Lower half of the rain skin round a lifting drone's metal frame. Flight loads bypass it. 200 a year, used outdoors.

Datum: body axis, z = 0 at the seam, nose at 90°.

- Upper half: bonded at the seam, 480 mm in diameter, with six arm stubs from 0°.
- Stub collars at radius 292: outline 57.2 wide, 37.8 deep; plug 52.4 by 35.4. An 18 mm latch seat projects below from radius 271.
- Pillars, 10 mm, bonded: (±77.5, ±105), (±77.5, ±165), (±100, ±100), ending at z = -92.5.
- A 0.5 mm plate, 380 across, bonded beneath, flush with the pillars.
- Eight 8 mm well nuts on a 216 mm circle from 22.5°; a 180 mm board passes inside them.
- Flank fittings sit on a 118 mm arc centred at radius 122: M3 at 266° and 274°, 29° and 37° down; 8 mm grommet at 275°, 10° down; 12 mm button at 256°, 35° down.

The skin has to meet many neighbours but carries little load, so I form it from polycarbonate sheet to a 2 mm wall and paint it. A carbon laminate would be stiffer than this job needs.

The body and its stubs are widest at the seam, so the part lifts straight off a one-piece mould. The flank follows the 118 mm arc that the fittings need, then turns through a 12 mm radius into a flat belly at z = -92. That flat is 383 mm across and takes the 380 mm plate. The stubs run into the body with 50 mm blends.

A 194 mm opening passes the board with 7 mm to spare all round. Pillar holes are 10.4 mm, which leaves 0.2 mm for glue. Each stub has a 19 mm notch from radius 270, open at the end, so the latch seat slides in with its collar. The seat begins at radius 271, which leaves 1 mm to fill with glue. A notch from radius 262 would leave a hole 9 mm long and 19 mm wide open under each stub and let spray in. All holes are cut after forming, square to the skin.

CAD program (CadQuery, mm):

```python
"""Lower shell."""

import math
import cadquery as cq

ARMS = 6
JOINT_R = 300  # where an arm meets its stub
BODY_R, BELLY_Z = 240, -92
FLANK_R, BELLY_EDGE_R = 118, 12
SHELL, SEAM_GAP = 2, 0.18
STUB_ROOT = (170, 76, 80, 116)  # radius, width, depth of the upper half's oval, depth of the lower half's
STUB_END, STUB_BLEND = 292, 50
NOTCH_W, NOTCH_R, NOTCH_CORNER = 19, 270, 3.5  # lets the latch seat through, which begins at radius 271
WELL_NUT_D = 8
BELLY_OPENING_R = 97
COVER_SCREW_R = 108
COVER_SCREWS = 8
ARM_ROWS = ((0, 56, 73), (300, 52, 60), (637, 47, 50))  # x, width, depth
GLUE_GAP = 0.2
RAIL_X = 77.5
GEAR_BOLT_Y, PAYLOAD_SQUARE = (105, 165), 200
PILLAR_D = 10
PILLARS = (*((s * RAIL_X, t * y) for t in (-1, 1) for s in (-1, 1) for y in GEAR_BOLT_Y), *((s * PAYLOAD_SQUARE / 2, t * PAYLOAD_SQUARE / 2) for t in (-1, 1) for s in (-1, 1)))
SHELL_GROMMET = (8, 4, 11)
BRACKET_SCREWS = tuple((turn, rise) for turn in (-4, 4) for rise in (-37, -29))
RADIO_LEAD, BUTTON, BUTTON_D = (275, -10), (256, -35), 12
TAIL = 270
CLEAR = {3: 3.4, 4: 4.5, 5: 5.5, 6: 6.6}  # clearance holes, ISO 273 medium


def on_circle(diameter, count=4, start=45):
    return [(diameter / 2 * math.cos(a), diameter / 2 * math.sin(a)) for a in (math.radians(start + 360 / count * k) for k in range(count))]


def on_flank(azimuth, rise):
    """A place on the body's flank, with z pointing out of it."""
    a, e = math.radians(azimuth), math.radians(rise)
    out = cq.Vector(math.cos(e) * math.cos(a), math.cos(e) * math.sin(a), math.sin(e))
    center = cq.Vector((BODY_R - FLANK_R) * math.cos(a), (BODY_R - FLANK_R) * math.sin(a), 0)
    return cq.Plane(origin=center + out * FLANK_R, xDir=cq.Vector(-math.sin(a), math.cos(a), 0), normal=out)


BRACKET_SCREW_PLACES = [on_flank(TAIL + turn, rise) for turn, rise in BRACKET_SCREWS]
COVER_HOLES = on_circle(2 * COVER_SCREW_R, COVER_SCREWS, 180 / COVER_SCREWS)


def hull_section(inset):
    """The body's half section, with the flat belly."""
    flank_x, flank_r = BODY_R - FLANK_R, FLANK_R - inset
    edge_z, edge_r = BELLY_Z + BELLY_EDGE_R, BELLY_EDGE_R - inset
    tilt = math.asin(edge_z / (FLANK_R - BELLY_EDGE_R))  # where the belly's edge meets the flank
    edge_x = flank_x + (FLANK_R - BELLY_EDGE_R) * math.cos(tilt)
    middle = (tilt - math.pi / 2) / 2
    height = -BELLY_Z - inset
    return (
        cq.Workplane("XZ")
        .moveTo(0, -height)
        .lineTo(edge_x, -height)
        .threePointArc(
            (edge_x + edge_r * math.cos(middle), edge_z + edge_r * math.sin(middle)),
            (flank_x + flank_r * math.cos(tilt), flank_r * math.sin(tilt)),
        )
        .threePointArc((flank_x + flank_r, 0), (flank_x + math.sqrt(flank_r**2 - height**2), height))
        .lineTo(0, height)
        .close()
    )


def stub_size(radius):
    """Width and depth of a stub's oval at that radius."""
    share = (radius - STUB_ROOT[0]) / (JOINT_R - STUB_ROOT[0])
    root = (STUB_ROOT[1], STUB_ROOT[3])
    return [a + (b - a) * share for a, b in zip(root, ARM_ROWS[0][1:])]


def hull_sector(inset):
    """A sixth of the hull, with its stub blended in."""
    body = hull_section(inset).revolve(360 / ARMS, (0, 0, 0), (0, 1, 0)).rotate((0, 0, 0), (0, 0, 1), -180 / ARMS)
    stub = (
        cq.Workplane("YZ")
        .workplane(offset=STUB_ROOT[0])
        .ellipse(*(size / 2 - inset for size in stub_size(STUB_ROOT[0])))
        .workplane(offset=STUB_END + 3 - STUB_ROOT[0])
        .ellipse(*(size / 2 - inset for size in stub_size(STUB_END + 3)))
        .loft(ruled=True)
    )
    return (
        body.union(stub)
        .edges()
        .filter(lambda e: e.geomType() == "BSPLINE" and e.IsClosed() and e.startPoint().x < BODY_R + 1)
        .fillet(STUB_BLEND + inset)
    )


LOWER_HOLES = [*((p, CLEAR[3]) for p in BRACKET_SCREW_PLACES), (on_flank(*RADIO_LEAD), SHELL_GROMMET[0]), (on_flank(*BUTTON), BUTTON_D + 0.2)]

opening = cq.Workplane("XY").cylinder(3 * FLANK_R, BELLY_OPENING_R).rotate((0, 0, 0), (0, 0, 1), 180)
below_seam = cq.Workplane("XY", origin=(0, 0, -SEAM_GAP / 2 - FLANK_R)).box(STUB_END, 2 * BODY_R, FLANK_R, centered=(False, True, False))
notch = (
    cq.Workplane("XY", origin=(NOTCH_R, 0, 0))
    .box(45, NOTCH_W, 2 * FLANK_R, centered=(False, True, True))
    .edges("|Z")
    .fillet(NOTCH_CORNER)
)
sector = hull_sector(0).cut(hull_sector(SHELL)).cut(opening).intersect(below_seam).cut(notch)

half = sector
for k in range(1, ARMS):
    half = half.union(sector.rotate((0, 0, 0), (0, 0, 1), 360 / ARMS * k), clean=False)

for place, diameter in LOWER_HOLES:
    half = half.cut(cq.Workplane(place).cylinder(4 * SHELL, diameter / 2), clean=False)
for points, diameter in ((PILLARS, PILLAR_D + 2 * GLUE_GAP), (COVER_HOLES, WELL_NUT_D)):
    drills = cq.Workplane("XY", origin=(0, 0, BELLY_Z)).pushPoints(points).cylinder(4 * SHELL, diameter / 2)
    half = half.cut(drills, clean=False)

result = half
```
